An operator standing in front of our gantry should be able to read the air pressure on the second arm's carriage. The gauge is 60 mm across and 22 mm deep, with a central back stem, M10 x 1 and 14 mm long. It screws into a hose fitting behind it, 32 x 20 mm and 22 mm deep, whose thread is 12 mm deep.

The carriage offers a vertical aluminium face, which looks to the operator's left, with two M5 threads one above the other, 18 mm apart. The gauge must stand clear of this face and look forward. Expect quick starts and stops and the odd knock of 50 N from a hand or hose. Oil mist settles on everything. 40 pieces a year will do.

The gauge faces forward and the mounting face looks sideways, so a right-angled bracket joins the two. One leg, 34 mm wide, lies on the carriage; the other stands out 100 mm and carries the gauge. Both are 90 mm high.

The gauge's hole is 58 mm out from the carriage, which leaves 28 mm between its rim and that face. It is 10.5 mm wide, so the stem passes through and clamps the sheet against the hose fitting. With 4 mm sheet, 10 mm of the stem is left for the fitting's thread.

A 50 N knock at the gauge bends the leg with about 11 MPa, so it won't be pushed out of line. The lower M5 screw lies partly behind the gauge, and the bracket has to be screwed on first.

It is laser-cut from S235 and bent, with 5 mm corners, tumbled, and zinc-plated against the oil mist.

CAD program (build123d, mm):

```python
"""Gauge bracket. Its x runs down from the top edge, its y toward the operator and its z out from the carriage's face."""

import math
from collections import namedtuple
from build123d import *

RIGHT, REAR, UP = Vector(1, 0, 0), Vector(0, 1, 0), Vector(0, 0, 1)
LEFT = -RIGHT
DOWN = -UP
Holes = namedtuple("Holes", "kind size points way depth seat wide", defaults=[0, 0])  # seat: a counterbore's depth; wide: a bought part's own clearance hole
Tube = namedtuple("Tube", "width height wall radius start end")
Fold = namedtuple("Fold", "thick path x0 x1 holes cuts", defaults=[(), ()])  # cuts: (leg, outline on that leg)
Guide = namedtuple("Guide", "width height screw hole seat block_width block_height block_length across along thread")
CLEARANCE = {3: 3.4, 4: 4.5, 5: 5.5, 6: 6.6, 8: 9, 12: 13.5, 16: 20}  # screw size: its clearance hole
COUNTERBORE = {5: 10, 6: 11, 8: 15}
PITCH = {3: 0.5, 4: 0.7, 5: 0.8, 6: 1, 8: 1.25, 12: 1.75, 16: 2}
LEAD_IN = 0.5


def at(origin, z=UP, x=None, y=None):
    """A place, by its origin, its z and one more of its axes."""
    return Plane(origin, x_dir=y.cross(z) if y else x, z_dir=z).location


def point(place, p=(0, 0, 0)):
    return (place * Pos(p)).position


def turned(place, way):
    return point(place, way) - place.position


def grid(xs, ys):
    return [(x, y) for x in xs for y in ys]


def both(size, about=0):
    return about - size, about + size


def from_top(kind, size, spots, thick, seat=None):
    """Holes through a plate that lies on z = 0."""
    seat = seat or (size + 0.5 if kind == "counterbore" else 0)
    return Holes(kind, size, [Vector(x, y, thick) for x, y in spots], DOWN, thick, seat)


def mating(holes, places, host, depth, kind="tap", gap=0):
    """The holes in a host for the screws or pins that pass through the pieces at these places."""
    into = [host.inverse() * place for place in places]
    points = [point(place, p + holes.way * (holes.depth + gap)) for place in into for p in holes.points]
    return Holes(kind, holes.size, points, turned(into[0], holes.way), depth)


BAY = 2400
ARM_Y = 1700
GRIND = 0.5  # taken off the pad under the carriage's rail
PAD_STOCK = 12
PAD = PAD_STOCK - GRIND
SIZE_20 = Guide(20, 17.5, 5, 6, 8.5, 44, 30, 78, 32, 36, 6)  # HGR20 rail, HGH20CA block


def angle(thick, first, second, x0, x1, holes=()):
    """An angle with its first leg on y = 0 and its second on z = 0."""
    return Fold(thick, [(0, first), (0, 0), (second, 0)], x0, x1, holes)


def rounded_corner(leg, x, y, across, along, radius):
    """The cut that rounds a leg's corner; across and along point into the sheet."""
    corner = (-1, -1, 0), (radius, -1, 0), (radius, 0, 0), (0, 0, radius), (0, radius, 0), (-1, radius, 0)
    return leg, [(x + across * u, y + along * v, r) for u, v, r in corner]


def eased(fold, radii=(5, 5, 5, 5)):
    """With its four free corners rounded: the first leg's two, then the last leg's."""
    ends = (0, 0, 1), (len(fold.path) - 2, math.dist(*fold.path[-2:]), -1)
    corners = [(leg, x, y, across, along) for leg, y, along in ends for x, across in ((fold.x0, 1), (fold.x1, -1))]
    return fold._replace(cuts=[*fold.cuts, *(rounded_corner(*corner, radius) for corner, radius in zip(corners, radii))])


def bend_radius(thick):
    """Inside, as the brake's die for that thickness gives it."""
    return {2: 2.5, 3: 3, 4: 5, 5: 6, 6: 8}[thick]


RUNWAY = Tube(150, 120, 8, 15, -180, BAY + 180)
OUTER = RUNWAY._replace(width=200, height=200)
OUTER_X = -150
OUTER_FACE, OUTER_BACK = both(OUTER.width / 2, OUTER_X)
PLATE_T = 20
BRACKET_T = 4
BOX_T = 2


def opening(d, places, host=Pos(), depth=BOX_T):
    return mating(Holes("cut", d, [Vector()], DOWN, 0), places, host, depth, "cut")


U_RAIL_Z = (2065, 2160)
U_TRACK = sum(U_RAIL_Z) / 2
U_IN = OUTER_FACE - PAD - SIZE_20.block_height
U_OUT = U_IN - PLATE_T
GAUGE_BRACKET_AT = at((U_OUT, ARM_Y - 118, 2130), LEFT, DOWN)
GAUGE_SCREWS = from_top("clear", 5, grid(both(9, 2130 - U_TRACK), [24]), BRACKET_T)
GAUGE_STEM = 10
GAUGE_AT = GAUGE_BRACKET_AT * at((45, BRACKET_T, 58), REAR, y=LEFT)
GAUGE_BRACKET = eased(angle(BRACKET_T, 100, 34, 0, 90, [GAUGE_SCREWS, opening(GAUGE_STEM + 0.5, [GAUGE_AT], GAUGE_BRACKET_AT, BRACKET_T)]))
HANGING = (Align.CENTER, Align.CENTER, Align.MAX)


def rounded(outline):
    """Each corner of an outline as (start, middle, end) of its arc; a sharp one has them all alike."""
    corners = [Vector(*c[:2]) for c in outline]
    for i, corner in enumerate(corners):
        radius = outline[i][2] if len(outline[i]) > 2 else 0
        back, on = (corners[i - 1] - corner).normalized(), (corners[(i + 1) % len(corners)] - corner).normalized()
        half = math.radians(back.get_angle(on)) / 2
        reach = radius / math.tan(half)
        yield corner + back * reach, corner + (back + on).normalized() * (radius / math.sin(half) - radius), corner + on * reach


def contour(outline, plane=Plane.XY):
    arcs = list(rounded(outline))
    with BuildSketch(plane) as sketch:
        with BuildLine():
            for (start, middle, end), following in zip(arcs, arcs[1:] + arcs[:1]):
                if (end - start).length > 1e-6:
                    ThreePointArc(start, middle, end)
                if (following[0] - end).length > 1e-6:
                    Line(end, following[0])
        make_face()
    return sketch.sketch


def diameter(holes):
    return (holes.wide or CLEARANCE[holes.size]) if holes.kind in ("clear", "counterbore") else holes.size


def drilled_depth(holes):
    """A blind thread's tap drill goes three pitches further."""
    return holes.depth + 3 * PITCH[holes.size]


def mouths(holes, sunk=0):
    return [Plane(p + holes.way * sunk, z_dir=-holes.way).location for p in holes.points]


def drill(groups):
    for holes in groups:
        with Locations(mouths(holes)):
            if holes.kind == "counterbore":
                CounterBoreHole(diameter(holes) / 2, COUNTERBORE[holes.size] / 2, holes.seat, holes.depth)
            elif holes.kind != "slot":
                Hole(diameter(holes) / 2, holes.depth)
            if holes.kind in ("bore", "paired", "socket"):
                Cone(holes.size / 2, holes.size / 2 + LEAD_IN, LEAD_IN, align=HANGING, mode=Mode.SUBTRACT)
            if holes.kind == "socket":
                with Locations((0, 0, -holes.depth)):
                    Cone(0, holes.size / 2, 0.3 * holes.size, align=HANGING, mode=Mode.SUBTRACT)
            if holes.kind == "blind":
                Hole((holes.size - PITCH[holes.size]) / 2, drilled_depth(holes))


def leg_plane(fold, leg):
    start, end = (Vector(0, *p) for p in fold.path[leg:leg + 2])
    return Plane(start, x_dir=RIGHT, z_dir=RIGHT.cross((end - start).normalized()))


def bend_angles(fold):
    ways = [math.atan2(b[1] - a[1], b[0] - a[0]) for a, b in zip(fold.path, fold.path[1:])]
    return [(second - first + math.pi) % math.tau - math.pi for first, second in zip(ways, ways[1:])]


def folded_section(fold):
    """The sheet lies to the left of its path."""
    inner, outer = bend_radius(fold.thick), bend_radius(fold.thick) + fold.thick
    normals = [leg_plane(fold, leg).z_dir for leg in range(len(fold.path) - 1)]
    near, far = [], []
    for (y, z), before, after, turn in zip(fold.path, normals[:1] + normals, normals + normals[-1:], [0, *bend_angles(fold), 0]):
        shift = (before + after) * (fold.thick / (1 + before.dot(after)))
        near.append((y, z, turn and (outer if turn > 0 else inner)))
        far.append((y + shift.Y, z + shift.Z, turn and (inner if turn > 0 else outer)))
    return contour(near + far[::-1], Plane.YZ.offset(fold.x0))


fold = GAUGE_BRACKET

with BuildPart() as part:
    extrude(folded_section(fold), fold.x1 - fold.x0, RIGHT)
    for leg, outline in fold.cuts:
        extrude(contour(outline, leg_plane(fold, leg)), fold.thick + bend_radius(fold.thick), both=True, mode=Mode.SUBTRACT)
    drill(fold.holes)

result = part.part
```
